The grapple is turned by a hydraulic motor through this gear. It meshes with the inner teeth of a slewing ring: 72 teeth, module 3, 20 degrees, on an axis 81 mm from the motor's.

Depths are from the motor's mounting face, downward. The shaft is 25 mm across from a collar at 8 mm to its end at 43.5 mm, with a key 8 x 7 x 32 mm and an M8 thread in the end. The ring's teeth run from 22 to 50 mm. The motor is lowered with the gear already on it, through an 82.5 mm hole.

The motor gives 143 N m, and 174 N m when its relief valve opens. Direction reverses all day, with knocks from the load. Lubrication is grease, with some grit. We build 300 grapples a year, with one gear in each.

The centre distance fixes the count: 72 - 2 x 81 / 3 = 18 teeth, which is just enough to avoid undercut. The tips are 60 mm across and pass the 82.5 mm hole.

At 174 N m the teeth carry 174 / 0.027 = 6.4 kN. The gear is 36 mm wide, from the shaft's collar to just past its end, so a washer and screw can clamp it. Only 22 mm of that meshes. Bending at the tooth root is then about 315 MPa. With reversing load and gritty grease that calls for a hard surface over a tough core, so I choose 16MnCr5: turned, hobbed, broached, case-hardened and ground in the bore.

The root corners are rounded to 1.35 mm. The teeth are 0.2 mm thinner on the pitch circle, for backlash. The keyway leaves 7 mm of steel below the tooth roots.

CAD program (CadQuery, mm):

```python
"""Pinion. z = 0 is its lower end, 44 mm below the motor's mounting face; z runs up towards the motor."""

from math import acos, cos, degrees, hypot, pi, radians, sin, tan
import cadquery as cq

LEAD_IN = 0.5


def polar(r, angle):
    return r * cos(radians(angle)), r * sin(radians(angle))


MODULE = 3
PINION_TEETH = 18
BACKLASH = 0.2
PRESSURE_ANGLE = 20
SHAFT_D = 25
PINION_W = 36
PINION_EDGE = 0.3
KEY = (8, 7, 32)
KEYWAY_TO = 15.8


def section(outside):
    """Half the section of a round piece, from its (diameter, z) contour."""
    points = [(0, outside[0][1]), *[(d / 2, z) for d, z in outside], (0, outside[-1][1])]
    return cq.Workplane("XZ").polyline(points).close()


def shaft(d, length, edge=1):
    return [(d - 2 * edge, 0), (d, edge), (d, length - edge), (d - 2 * edge, length)]


def bore(d, length, edge=LEAD_IN):
    return [(d + 2 * edge, 0), (d, edge), (d, length - edge), (d + 2 * edge, length)]


def teeth(count, tip_r, root_r, thick):
    """An involute wheel with a tooth on +x; thick is added to each tooth on the pitch circle."""
    pitch_r = MODULE * count / 2
    base_r = pitch_r * cos(radians(PRESSURE_ANGLE))
    involute = lambda r: degrees(tan(acos(min(base_r / r, 1))) - acos(min(base_r / r, 1)))
    half = lambda r: degrees((pi * MODULE / 2 + thick) / 2 / pitch_r) + involute(pitch_r) - involute(r)
    start = max(base_r, root_r)
    radii = [start + (tip_r - start) * k / 4 for k in range(5)]
    step = 360 / count
    wheel = cq.Workplane("XY").moveTo(*polar(root_r, -half(start)))
    for k in range(count):
        mid = k * step
        if root_r < start:
            wheel = wheel.lineTo(*polar(start, mid - half(start)))
        wheel = (
            wheel.spline([polar(r, mid - half(r)) for r in radii[1:]], includeCurrent=True)
            .threePointArc(polar(tip_r, mid), polar(tip_r, mid + half(tip_r)))
            .spline([polar(r, mid + half(r)) for r in radii[-2::-1]], includeCurrent=True)
        )
        if root_r < start:
            wheel = wheel.lineTo(*polar(root_r, mid + half(start)))
        wheel = wheel.threePointArc(polar(root_r, mid + step / 2), polar(root_r, mid + step - half(start)))
    return wheel.close()


pitch_r = MODULE * PINION_TEETH / 2
root_r = pitch_r - 1.25 * MODULE

pinion = (
    teeth(PINION_TEETH, pitch_r + MODULE, root_r, -BACKLASH)
    .extrude(PINION_W)
    .edges("|Z")
    .filter(lambda e: hypot(e.Center().x, e.Center().y) < root_r + 0.01)
    .fillet(0.45 * MODULE)
)
blank = section(shaft(2 * (pitch_r + MODULE) + 0.02, PINION_W, PINION_EDGE)).revolve(360, (0, 0), (0, 1))
shaft_bore = section(bore(SHAFT_D, PINION_W)).revolve(360, (0, 0), (0, 1))
keyway = cq.Workplane("XY").box(KEYWAY_TO, KEY[0], PINION_W, centered=(False, True, False))

result = pinion.intersect(blank).cut(shaft_bore).cut(keyway)
```
